Seed falls from a drone's chute onto a spinning disc, which must scatter it evenly all round. Heights are from the drive motor's lower face, where the disc attaches.

The motor hangs above the disc. Its bell has an 18 mm seat, four M3 threads 5 mm deep on a 12 mm circle, and a 4 mm shaft that stands out 4 mm. A fixed hood round the motor, 53 mm across, ends 11 mm up. The chute's mouth, 100 mm across, ends 22 mm up. Seed comes down between the two. The ground is 91 mm below when the drone stands.

The motor turns at 1,100 rpm and gives 0.2 N m continuously. Expect up to 7 kg of paddy a minute, plus grit and damp. Yearly need: 100.

The torque limits the size. At 215 mm diameter the vanes end at 106.5 mm radius, and throwing 0.117 kg/s takes 0.117 x 115 x 0.1065² = 0.15 N m, inside the motor's 0.2. The vanes' tips move at about 12 m/s.

Six vanes, 2.5 mm thick, start at 30 mm radius, just outside the hood, so they catch the falling ring of seed. They are tallest below the chute's edge, 17 mm up, which leaves 5 mm to the mouth. From there they slope down to the rim, where less height is needed. The disc is a shallow dish whose underside rises 4 mm to a 2 mm thick rim.

At 100 a year it is printed in PA12, which needs no mould and takes the impact of grain. The hub is 6 mm thick, with a 4.25 mm bore for the shaft. Four M3 screws enter from below; a 2 mm deep recess hides their heads.

CAD program (CadQuery, mm):

```python
"""Spreader disc. z = 0 is the ground on which the drone stands; the motor's lower face is at z = 91."""

import math
import cadquery as cq


def sin(angle):
    return math.sin(math.radians(angle))


def cos(angle):
    return math.cos(math.radians(angle))


def polar(r, angle):
    return r * cos(angle), r * sin(angle)


CLEAR = {2.5: 2.9, 3: 3.4, 4: 4.5, 5: 5.5}
LEAD = 0.5
PRINT_PLAY = 0.25
FLARE_D = 100
DISC_D, DISC_Z, DISC_T, DISC_RISE, DISC_HUB_D, DISC_HUB_H, DISC_SINK, VANES, VANE_T, VANE_H, VANE_FROM = 215, 85, 2, 4, 24, 6, 2, 6, 2.5, 23, 30
SPINNER_SEAT = 18
SPINNER_SHAFT = 4
SPINNER_BELL_PCD = 12  # four M3
DISC_SCREWS = [polar(SPINNER_BELL_PCD / 2, turn) for turn in range(45, 360, 90)]


r, hub, top = DISC_D / 2, DISC_HUB_D / 2, DISC_Z + DISC_HUB_H
disc = (
    cq.Workplane("XZ")
    .polyline([(0, DISC_Z), (1.5 * hub, DISC_Z), (r, DISC_Z + DISC_RISE), (r, DISC_Z + DISC_RISE + DISC_T), (VANE_FROM, DISC_Z + DISC_T + 1), (hub, top), (0, top)])
    .close()
    .revolve(360, (0, 0), (0, 1))
    .rotate((0, 0, 0), (0, 0, 1), 180 / VANES)  # the seam lies between two vanes
)
vane = (
    cq.Workplane("XZ")
    .polyline([(VANE_FROM, DISC_Z + 1), (r - 1, DISC_Z + DISC_RISE + 1), (r - 1, DISC_Z + 0.65 * VANE_H), (FLARE_D / 2, DISC_Z + VANE_H), (VANE_FROM, DISC_Z + VANE_H / 2)])
    .close()
    .extrude(VANE_T / 2, both=True)
)
vanes = cq.Workplane("XY").newObject([vane.val().rotate(cq.Vector(0, 0, 0), cq.Vector(0, 0, 1), 360 * k / VANES) for k in range(VANES)])
disc = disc.union(vanes)

shaft = SPINNER_SHAFT + PRINT_PLAY
disc = (
    disc.copyWorkplane(cq.Workplane("XY", origin=(0, 0, top)))
    .pushPoints([(0, 0)])
    .cskHole(shaft, shaft + 2 * LEAD, 90)
    .pushPoints(DISC_SCREWS)
    .hole(CLEAR[3])
)
seat = cq.Workplane("XY", origin=(0, 0, DISC_Z)).circle((SPINNER_SEAT + 1) / 2).extrude(DISC_SINK)

result = disc.cut(seat)
```
